- Holds the camera module of a drone's stabilised camera, and is moved by very small motors.
- Datum: crossing of the tilt and lens axes; z forward along the lens.
- Module, inserted from behind: 16 mm square plate with 3 mm corners at z = 3 to 4, which must sit square to set the horizon, with a 4.6 mm round cut-out about the axis of each back plate screw; body 13 mm wide behind it, back to z = -5; barrel 13.2 mm wide up to z = 12.8, then 11.4 mm up to z = 13.5. It is glued in.
- Back plate: 19 mm square with 4.5 mm corners, front face at z = -6. Two M1.6 screws from behind at (6.6, 6.6) and (-6.6, -6.6).
- A bundle of fine wires leaves on the -x side, at mid height, just ahead of the back plate.
- Room: within 12 mm of the lens axis, as it rolls about that axis, and within 16.5 mm of the datum, as it tilts past its neighbours.
- The module gives off 0.6 W.
- 500,000 a year.

Light, stiff and able to spread 0.6 W: a thin A380 die casting does all three. The body is 19 mm square with walls of about 1 mm, and a lens tube 17.6 mm across at its root runs forward to z = 14. The corners are rounded, so the farthest point from the lens axis is 11.6 mm away. The tube's rim, at 16.1 mm from the datum, just stays inside the tilting room.

One core from behind forms the inside. Its draft brings the walls in until the module's plate has about 0.1 mm a side. That only roughly squares the picture: the plate's straight edges end 5 mm from the middle, so it can still turn by 0.1 / 5 = 0.02 rad, just over 1° either way. The module must therefore be turned level on a test picture before the glue sets. In front, a 1.2 mm lip stops the barrel and leaves a 12 mm opening.

Two posts in opposite corners take the back plate's screws. They are drilled and tapped M1.6 after casting, because a cast thread this small would not hold its size. A notch 3.2 mm wide and 3 mm deep in the rear edge lets the wires out without threading them through a hole. Then the housing is painted on the outside only. A plug from behind keeps the threads and the inside bare, as paint would clog the one and take up the module's 0.1 mm in the other.

The part in CadQuery (millimetres):

```python
"""Camera housing."""

import cadquery as cq

CAMERA_SIDE, CAMERA_BACK, CAMERA_FRONT, LENS_D, LENS_FRONT = 19, 6, 7, 17, 14
CAMERA_SCREWS, CAMERA_THREAD = [(6.6, 6.6), (-6.6, -6.6)], 3.2
CAMERA_CORNER = 4.5
CAMERA_WALL = 1.05
CAMERA_INSIDE = CAMERA_SIDE - 2 * CAMERA_WALL

# z is the lens axis.
back = cq.Workplane("XY", origin=(0, 0, -CAMERA_BACK))
front = cq.Workplane("XY", origin=(0, 0, CAMERA_FRONT))

body = back.placeSketch(
    cq.Sketch().rect(CAMERA_SIDE, CAMERA_SIDE).vertices().fillet(CAMERA_CORNER)
).extrude(CAMERA_BACK + CAMERA_FRONT, taper=2)

lens = (
    cq.Workplane("XZ")
    .polyline([
        (0, CAMERA_FRONT),
        (LENS_D / 2 + 0.3, CAMERA_FRONT),
        (LENS_D / 2 + 0.2, LENS_FRONT - 3.5),
        (LENS_D / 2 - 0.1, LENS_FRONT - 3.2),
        (LENS_D / 2 - 0.2, LENS_FRONT),
        (0, LENS_FRONT),
    ])
    .close()
    .revolve(360, (0, 0), (0, 1))
    .faces(">Z")
    .edges()
    .fillet(0.5)
)

# The cavity leaves a boss standing round each screw
bosses = front.pushPoints(CAMERA_SCREWS).circle(4.4 / 2).extrude(-(CAMERA_FRONT + CAMERA_BACK), taper=2)
cavity = (
    back.placeSketch(
        cq.Sketch().rect(CAMERA_INSIDE, CAMERA_INSIDE).vertices().fillet(CAMERA_CORNER - CAMERA_WALL)
    )
    .extrude(CAMERA_BACK + CAMERA_FRONT - 1.1, taper=2)
    .cut(bosses)
)

lens_bore = (
    cq.Workplane("XY", origin=(0, 0, CAMERA_FRONT - 1.1))
    .circle((LENS_D - 3) / 2)
    .extrude(LENS_FRONT - 1.2 - (CAMERA_FRONT - 1.1), taper=2.5)
)
lens_window = (
    cq.Workplane("XY", origin=(0, 0, LENS_FRONT))
    .circle(12 / 2)
    .extrude(-(LENS_FRONT - CAMERA_FRONT), taper=3)
)
cable_notch = back.center(-(CAMERA_SIDE + 7) / 2, 0).rect(CAMERA_SIDE - 7, 3.2).extrude(3, taper=3)

screw_entries = back.pushPoints(CAMERA_SCREWS).circle(1.6 / 2).extrude(CAMERA_THREAD)
screw_pilots = back.pushPoints(CAMERA_SCREWS).circle(1.25 / 2).extrude(CAMERA_THREAD + 0.8)

result = (
    body.union(lens)
    .cut(cavity)
    .cut(lens_bore)
    .cut(lens_window)
    .cut(cable_notch)
    .cut(screw_entries)
    .cut(screw_pilots)
)
```
